- Covers the motor and encoder of a small car's wheel drive, and joins the drive's inner end to a cross beam.
- Datum: centre of the motor's front face, X to the right as seen from the wheel, Y up, Z rearward.
- Motor: 20.1 mm across, flats 15.1 apart above and below, 25 long. It must not turn; stall torque is 7 mN m.
- Encoder board: 17.2 wide, 14.6 high. With its parts it reaches Z = 31.2. Its socket opens downward at Y = -8.4, Z = 29.4, for a plug with a grip of 8.8 x 3.2.
- Gear case plate at Z = 0: 23.6 wide, 26.2 high. Screw places at (9.3, 10.6) and (-9.3, -10.6); 2 mm pegs at the other two corners.
- Cross beam: underside at Y = 16.1 on the front drives and 24.1 on the rear ones. On both, a 4.8 mm snap pin comes down at Z = 15.3 and ends at Y = 8.15.
- Room: the car's middle plane is at Z = 39.3.
- Load: up to 80 N mm of bending from the wheel.
- 12,000 a year, in dry rooms.

The beam's pin comes from above and the lead's plug from below. Both openings run in the same direction, so the two mould halves form them together with the outside, and one slide forms the inside. The core that forms the pin hole has to draw upward, so below its middle the bore is straight, at 4.9 mm. Tapered both ways from the middle, it would widen by 0.03 mm a side towards the inside and catch on the core.

The shell is an ABS cup 35.1 mm long, with walls of about 1.3. It follows the motor's flats, which leaves height for a round tower with the pin hole. The pin's lips open inside the cup, and its tip stays 0.6 mm clear of the motor.

Four ribs beside the flats stop the motor turning. At stall two of them take 7 / (2 x 5.7) = 0.6 N each. Their front ends are ramped to guide it in. Two shoulders stand 0.3 mm behind the motor and keep it from sliding back with its encoder.

A 2 mm flange takes the two screws and the two pegs. The window below is 9.6 x 4 mm, so the plug passes with 0.4 to spare on each side.

The part in FreeCAD (millimetres):

```python
"""Motor shell. The cup over the can and the encoder, with an upright pin hole on top and a window for the lead's plug below.

The origin is on the motor's axis, 16.7 mm in front of the motor's front face, and z runs towards the wheel: the brief's Z is at z = -16.7 - Z. x and y are as in the brief."""

import math
import FreeCAD as App
import Part
from FreeCAD import Vector

WHEEL_D = 80
AXLE_Z = WHEEL_D / 2
PITCH = 8
ROW = [36 + PITCH * k for k in range(12)]  # heights of the rows of holes
LAYER = [64 - PITCH * k for k in range(5)]  # beam layers, from the outermost inward
DRAFT = 0.6
LEAD_ANGLE = 30
CHAMFER = 0.3
BEAM_T = 7.8
HOLE_D, SINK_D, SINK_H = 4.9, 6.1, 0.8
CLEAR_D = 2.4
GEAR_W = 3
CARRIER_T = 1.2
END_PLAY = 0.2
CASE_W, CASE_H, CASE_FRONT, CASE_WALL = 23.8, 26.4, -4, 1.7
CASE_SCREW = (9.3, 10.6)
PEG_HOLE = 2.15
OUTPUT_Z = CASE_FRONT - CASE_WALL - END_PLAY  # front of the output carrier's disc
SECOND_Z = OUTPUT_Z - CARRIER_T - END_PLAY - GEAR_W  # rear of the second planets
CARRIER_Z = SECOND_Z - END_PLAY  # front of the first carrier's disc
FIRST_Z = CARRIER_Z - CARRIER_T - END_PLAY - GEAR_W  # rear of the first planets
CASE_REAR, PLATE_T = FIRST_Z - END_PLAY, 1.6
CAN_Z = CASE_REAR - PLATE_T
CAN_D = 20.1
CAN_FLATS = 15.1
CAN_L = 25
SHELL_REAR, SHELL_WALL, SHELL_FLANGE, SHELL_ROOM = -51.8, 1.3, 2, 8.9
TOWER_Y = 3 * PITCH  # the upright pin hole, from the car's middle
ENCODER_SIZE, ENCODER_T, ENCODER_Z = (17.2, 14.6), 1, CAN_Z - CAN_L - 1.6
INLET_SIZE = (9.2, 5.4, 3.6)
SHELL_WINDOW = (9.6, 4)

ORIGIN = Vector(0, 0, 0)
X_DIR, Y_DIR, Z_DIR = Vector(1, 0, 0), Vector(0, 1, 0), Vector(0, 0, 1)


def lean(height):
    """What a drafted wall gives way over that height."""
    return height * math.tan(math.radians(DRAFT))


def drafted_block(width, length, height):
    """A block that stands on the XZ plane, centred on the origin, and narrows towards +y."""
    x, z, give = width / 2, length / 2, lean(height)
    return Part.makeWedge(-x, 0, -z, -z + give, -x + give, x, height, z, z - give, x - give)


def hole_core(start, widens):
    """A bore from that height up to its counterbore."""
    seat, sink = BEAM_T / 2 - SINK_H, SINK_H + 0.5
    points = [(0, start), (HOLE_D / 2, start), (HOLE_D / 2 + widens, seat), (SINK_D / 2, seat), (SINK_D / 2 + lean(sink), seat + sink), (0, seat + sink), (0, start)]
    profile = Part.Face(Part.makePolygon([Vector(x, 0, z) for x, z in points]))
    return profile.revolve(ORIGIN, Z_DIR, 360)


def pin_hole():
    """The room of the pin hole along z, with its two counterbores. Its lower half is straight, so that its core draws upward."""
    upper = hole_core(0, lean(BEAM_T / 2 - SINK_H))
    lower = hole_core(0, 0).rotated(ORIGIN, X_DIR, 180)
    return upper.fuse(lower).removeSplitter()


SCREW_CORNERS = [(way * CASE_SCREW[0], way * CASE_SCREW[1]) for way in (1, -1)]
PEG_CORNERS = [(x, -y) for x, y in SCREW_CORNERS]


def flatted(diameter, flats, z):
    r, y = diameter / 2, flats / 2
    x = math.sqrt(r**2 - y**2)
    a, b, c, d = Vector(x, -y, z), Vector(x, y, z), Vector(-x, y, z), Vector(-x, -y, z)
    return Part.Wire([
        Part.Arc(a, Vector(r, 0, z), b).toShape(),
        Part.LineSegment(b, c).toShape(),
        Part.Arc(c, Vector(-r, 0, z), d).toShape(),
        Part.LineSegment(d, a).toShape(),
    ])


def flatted_core(diameter, flats, depth, angle):
    """A flatted core from the shell's mouth down, narrowing by that angle."""
    give = 2 * depth * math.tan(math.radians(angle))
    mouth = flatted(diameter, flats, CAN_Z)
    end = flatted(diameter - give, flats - give, CAN_Z - depth)
    return Part.makeLoft([mouth, end], True, True)


SHELL_D = CAN_D + 0.8  # inside, at the open end
SHELL_HALF = SHELL_ROOM + SHELL_WALL + 0.2


def shell_room():
    """The inside of the motor shell, flared at its mouth: four ramped ribs hold the can by its flats, two shoulders stop its end cap."""
    deep, stop = CAN_Z - SHELL_REAR - SHELL_WALL, CAN_Z - CAN_L - 0.3
    flats = 2 * (SHELL_ROOM + lean(deep / 2))
    room = flatted_core(SHELL_D, flats, deep, DRAFT)
    flare = flatted_core(SHELL_D + 2 * CHAMFER, flats + 2 * CHAMFER, 1, LEAD_ANGLE)
    room = room.fuse(flare).removeSplitter()

    rib_h = CAN_Z - CAN_L + 10 - SHELL_REAR
    rib = drafted_block(1.4, 3, rib_h).rotated(ORIGIN, X_DIR, 90)
    ramp = [e for e in rib.Edges if e.CenterOfMass.z > rib_h - 0.01 and e.CenterOfMass.y < -1]
    rib = rib.makeChamfer(1, ramp)
    ribs = [rib.translated(Vector(x, CAN_FLATS / 2 + 1.45, SHELL_REAR)) for x in (-5.7, 5.7)]
    ribs += [r.rotated(ORIGIN, Z_DIR, 180) for r in ribs]

    shoulder = drafted_block(3, 1.4, stop - SHELL_REAR).rotated(ORIGIN, X_DIR, 90)
    shoulder_x = (ENCODER_SIZE[0] + 3.4) / 2
    shoulders = [shoulder.translated(Vector(x, 0, SHELL_REAR)) for x in (-shoulder_x, shoulder_x)]
    return room.cut(ribs + shoulders)


TOWER_Z, TOWER_UP = TOWER_Y - LAYER[1], ROW[2] - AXLE_Z
LEAD_Z = ENCODER_Z - ENCODER_T - INLET_SIZE[2] / 2

# upper half of the cup and its flange
half = drafted_block(SHELL_D + 2 * SHELL_WALL, CAN_Z - SHELL_REAR, SHELL_HALF)
half.translate(Vector(0, 0, (CAN_Z + SHELL_REAR) / 2))
half = half.common(Part.makeCylinder(SHELL_D / 2 + SHELL_WALL - 0.05, 1 - SHELL_REAR, Vector(0, 0, SHELL_REAR - 1)))
flange = drafted_block(CASE_W + 1, SHELL_FLANGE, CASE_H / 2)
flange.translate(Vector(0, 0, CAN_Z - SHELL_FLANGE / 2))
half = half.fuse(flange).removeSplitter()
shell = half.fuse(half.mirror(ORIGIN, Y_DIR)).removeSplitter()

# rounded outline of the flange
width, height = CASE_W - 0.2, CASE_H - 0.2
outline = Part.makeBox(width, height, 1 - SHELL_REAR, Vector(-width / 2, -height / 2, SHELL_REAR - 1))
corners = [e for e in outline.Edges if abs(e.CenterOfMass.x) > width / 2 - 0.01 and abs(e.CenterOfMass.y) > height / 2 - 0.01]
shell = shell.common(outline.makeFillet(2.5, corners))

# tower with the upright pin hole
tower_h = BEAM_T - SINK_H
tower = Part.makeCone(BEAM_T / 2 + 0.4, BEAM_T / 2 + 0.2, tower_h, Vector(0, TOWER_UP + BEAM_T / 2 - tower_h, TOWER_Z), Y_DIR)
shell = shell.fuse(tower).removeSplitter()
pin = pin_hole()
pin.Placement = App.Placement(Vector(0, TOWER_UP, TOWER_Z), App.Rotation(X_DIR, -90))
shell = shell.cut(pin)
shell = shell.cut(shell_room())

# screw holes, peg holes and the lead's window
flange_z = CAN_Z - SHELL_FLANGE
cuts = [Part.makeCylinder(CLEAR_D / 2, SHELL_FLANGE, Vector(x, y, flange_z)) for x, y in SCREW_CORNERS]
cuts += [Part.makeCylinder(PEG_HOLE / 2, SHELL_FLANGE, Vector(x, y, flange_z)) for x, y in PEG_CORNERS]
cuts.append(Part.makeBox(SHELL_WINDOW[0], 4, SHELL_WINDOW[1], Vector(-SHELL_WINDOW[0] / 2, -SHELL_ROOM - 3, LEAD_Z - SHELL_WINDOW[1] / 2)))

result = shell.cut(cuts).removeSplitter()
Part.show(result)
```
